A stirrer's head hangs on a horizontal arm. This clamp joins the arm to the upright column of the bench stand, and lets the user set height and reach separately.
- Column: round, 16 mm, stainless.
- Arm: round, 14 mm, stainless, passing beside the column at right angles.
- Each rod goes in from the side, without passing its end through.
- Each rod is pressed by its own M8 hand screw, with 27 mm of shank free below the knob. A hand gives 1.8 N m.
- Head and clamp, 29 N together, must not slip down the column; take a friction of 0.15.
- The head's mounting begins 17.5 mm in front of the column's axis.
- Wiped with isopropyl alcohol.
- Yearly need: 3,000.

Two 90 degree V-seats lie back to back, one for each rod, and each screw presses along its V's middle line. At 1.8 N m it gives 1,800 / (0.2 × 8) = 1,100 N. Tip and two flanks together hold 1,100 × 2.41 × 0.15 = 400 N against 29 N.

Each seat has a 17 mm mouth, so a 16 mm rod enters sideways once the screw is backed out. The screw's wall then hangs on a floor only 7.5 mm thick, which sees 1,100 × 11.9 / 238 + 1,100 / 176 = 61 MPa. Aluminium 6061-T6 bears that easily.

The seats' corners are rounded 5.5 mm for the cutter. That is less than the arm's 7 mm radius, so the rods touch only the flanks. Bosses on both ends lengthen the threads from 10.6 to 15.6 mm. The 32 mm square body reaches 16 mm forward, clear of the head's mounting. It is sawn from extruded bar, milled and powder coated.

The model, in OpenSCAD:

```openscad
// Cross clamp. The origin is in the middle of the body, with front at -y and up at +z.
// The column's axis stands at x = -12.7, y = 0.

$fn = 96;

clamp_s = 32;
clamp_bevel = 8;
clamp_l = 73;
clamp_boss_d = 20;
clamp_boss_l = 5;

seat_apex = 1.4;
seat_l = 24.5;
seat_back = 8.5;
seat_mouth = 17;
seat_r = 5.5;

// A V-seat that points to -u and opens to +v.
module seat_outline() {
    wall = seat_apex + seat_l;
    lip = seat_l - seat_mouth;
    out = clamp_s;
    offset(r = seat_r) offset(delta = -seat_r)
        polygon([
            [wall, out],
            [seat_apex + lip, out],
            [seat_apex + lip, lip],
            [seat_apex, 0],
            [seat_apex + seat_back, -seat_back],
            [wall, -seat_back]
        ]);
}

module clamp_section() {
    hull() {
        square([clamp_s, clamp_s - 2 * clamp_bevel], center = true);
        square([clamp_s - 2 * clamp_bevel, clamp_s], center = true);
    }
}

module seat() {
    linear_extrude(2 * clamp_s, center = true) seat_outline();
}

difference() {
    union() {
        rotate([90, 0, 90])
            linear_extrude(clamp_l, center = true) clamp_section();
        rotate([0, 90, 0])
            cylinder(d = clamp_boss_d, h = clamp_l + 2 * clamp_boss_l, center = true);
    }
    rotate([90, 0, 0]) seat();    // arm's seat
    mirror([1, 0, 0]) seat();     // column's seat
    for (side = [-1, 1])
        translate([side * clamp_l / 2, 0, 0])
            rotate([0, 90, 0])
                cylinder(r = 4, h = clamp_l / 2, center = true);  // M8
}
```
